If the power fails, a shuttle can run off the end of its stroke at 6.3 m/s. This part catches it. Heights are from the deck, widths from the beam's centre.

- Energy: 32 J, from 1.64 kg.
- Behind it stands a steel plate, 70 x 42.5 mm, on the beam's end. At the end of its normal stroke the shuttle stops 19 mm from that plate, and must not touch the part.
- The beam passes through: 44 mm wide, 22.5 high. Above it are two 10 mm rails at ±20 and height 31, on 4 mm necks that run down and inward from them, 60° from level.
- A 16 mm belt passes above the beam at heights 31.8 to 34.5, teeth included. A 5 mm driver needs a way through at height 37.5.
- The shuttle's table sweeps over at height 46.5.
- The shuttle strikes with the ends of its bearing blocks, 10.5 to 37.5 mm either side at heights 23.5 to 40, and of the 75 mm wide plate on them, at heights 40 to 46.
- It may be replaced after a blow. Room temperature. Two a year.

Stopping 32 J within 19 mm calls for a material that crushes to a fraction of its length and recovers. Solid rubber hardly compresses when it is boxed in; microcellular polyurethane foam does, at 0.6 g/cm³.

The part is 16 mm long, which leaves 3 mm to the shuttle in normal running. The shuttle meets about 1000 mm² of foam. I estimate 11 mm of crush, so the mean force is 32 / 0.011 = 2.9 kN and the peak perhaps 6 kN. That estimate needs a drop test.

In outline it is 74 x 45 mm, just below the passing table. The opening follows beam, rails and necks with 0.2 mm of play, so foam fills the space round the rails where the shuttle strikes. A 19 mm wide window up to height 40.5 clears both belt and driver.

Everything is a straight cut through sheet, so a water jet makes it without a tool. A laser would char foam this thick and dense, and give off poisonous fumes. The back is bonded to the steel plate.

The model, in CadQuery:

```python
"""Buffer. Y is the height from the deck; Z runs along the beam, from the shuttle's side to the steel plate."""

import cadquery as cq

SIDES = (1, -1)
BEAM_W = 44
BEAM_H = 22.5
RAIL_D, RAIL_Y, RAIL_H, NECK_W, NECK_L, NECK_ANGLE = 10, 20, 31, 4, 12, 60
HOUSING_W = 74
HOUSING_H = 45
BUFFER_L, BUFFER_PLAY, BUFFER_WINDOW = 16, 0.2, (19, 40.5)


def buffer_block(width, height):
    """A block as long as the buffer, standing on the deck."""
    return cq.Workplane("XY").box(width, height, BUFFER_L, centered=(True, False, False))


def buffer_body():
    """Threads over the beam's end, and leaves a way for the belt and the tension screw's driver."""
    body = buffer_block(HOUSING_W, HOUSING_H)
    for size in ((BEAM_W + 2 * BUFFER_PLAY, BEAM_H + BUFFER_PLAY), BUFFER_WINDOW):
        body = body.cut(buffer_block(*size))
    for s in SIDES:
        rail = cq.Workplane("XY").circle(RAIL_D / 2 + BUFFER_PLAY).extrude(BUFFER_L)
        neck = (
            buffer_block(NECK_W + 2 * BUFFER_PLAY, NECK_L)
            .translate((0, -NECK_L, 0))
            .rotate((0, 0, 0), (0, 0, 1), s * (NECK_ANGLE - 90))
        )
        body = body.cut(rail.union(neck).translate((s * RAIL_Y, RAIL_H, 0)))
    return body


result = buffer_body()
```
